We need a cover that keeps a block of bumper foam in place on the nose of a small racing car and gives two upright body posts a footing. Make it for 3,000 cars a year.

Coordinates are in mm from the ground under the car's middle, x forward. The foam's top is at z 33.5, level with three hollow bosses: two of about Ø8.6 at x 123.5, y ±28.5, and one of about Ø5.2 at x 118.6, y 0. A 2.6 screw comes up through each outer boss into a post with a Ø5.4 foot. The middle screw goes in from above.

The foam's front face is at x 142.5 and must touch a wall first, with at least 5 mm to spare. If the car rolls over, its 1.1 kg can rest on one post's tip, 45 above the plate. Keep it light, since it sits far forward.

A flat plate 2.5 thick covers the foam and ties the three bosses together. It is moulded in glass-filled nylon in a plain two-plate tool, because every feature runs straight through.

The front edge stops at x 133.5, 9 behind the foam's face, so the foam has room to crush before a wall meets the plate. The outline narrows to the rear and is widest at the posts, where it reaches y ±34.5 before rounding.

Three windows take out weight where no screw or post needs support. The ribs left between and around them are about 4 or more wide, except for 2.3 beside the middle screw's hole, and they run from each post to the middle screw and along the front. A post that is pushed sideways therefore leans on a closed frame and not on a single strip. All three holes are 2.8, clear of the 2.6 screws, which bite in the neighbours.

CAD program (build123d, mm):

```python
"""Bumper plate."""

from build123d import *

DRAFT = 0.7
CUT = Mode.SUBTRACT
SIDES = (1, -1)  # left, right
CLEAR = 2.8
TRAY_TOP, FOAM_T, PLATE_T = 18.5, 15, 2.5
PLATE_Z = TRAY_TOP + FOAM_T
BUMPER_POST = (123.5, 28.5)
BUMPER_SCREW_X = 118.6


def outline(*corners):
    """A face through corners (x, y) or (x, y, radius)."""
    with BuildSketch() as sketch:
        Polygon(*[corner[:2] for corner in corners], align=None)
        for x, y, radius in (corner for corner in corners if len(corner) == 3):
            fillet(sketch.vertices().sort_by_distance((x, y, 0))[0], radius)
    return sketch.sketch.face()


def mirrored(*half):
    """A face from its corners on the side of +y."""
    return outline(*half, *[(x, -y, *rest) for x, y, *rest in half[::-1] if y])


def prism(face, start, end, plane=Plane.XY, draft=DRAFT):
    """The face extruded along the plane's normal, narrowing from start to end."""
    height = abs(end - start)
    solid = Solid.extrude(face, (0, 0, height))
    if draft:
        solid = solid.draft(solid.faces().filter_by(lambda side: side.bounding_box().size.Z > height / 2), Plane.XY, draft)
    return plane.offset(start).location * (solid if end > start else solid.mirror(Plane.XY))


def slab(face, start, end, plane=Plane.XY, mode=Mode.ADD, draft=DRAFT):
    add(prism(face, start, end, plane, draft), mode=mode)


def plate(face, start, end, plane=Plane.XY, mode=Mode.ADD):
    slab(face, start, end, plane, mode, 0)


def round_bar(d, start, end, tip=None):
    way = Vector(end) - Vector(start)
    plane = Plane(start, z_dir=way)
    return Solid.make_cylinder(d / 2, way.length, plane) if tip is None else Solid.make_cone(d / 2, tip / 2, way.length, plane)


def holes(d, points, z0, z1):
    add([round_bar(d, (x, y, z0), (x, y, z1)) for x, y in points], mode=CUT)


BUMPER_BOSSES = [(BUMPER_POST[0], s * BUMPER_POST[1]) for s in SIDES]

top = PLATE_Z + PLATE_T
with BuildPart() as part:
    slab(mirrored((112.5, 14.5, 3), (121.5, 34.5, 3.5), (129.5, 33, 4), (133.5, 10, 50)), PLATE_Z, top)
    for s in SIDES:
        plate(outline((116, s * 12, 1), (120, s * 20.5, 1), (126.5, s * 22, 1), (128.2, s * 8, 1)), PLATE_Z, top, mode=CUT)
    plate(mirrored((122.3, 5.3, 1), (129.3, 1.8, 1)), PLATE_Z, top, mode=CUT)
    holes(CLEAR, [*BUMPER_BOSSES, (BUMPER_SCREW_X, 0)], PLATE_Z, top)

result = part.part
```
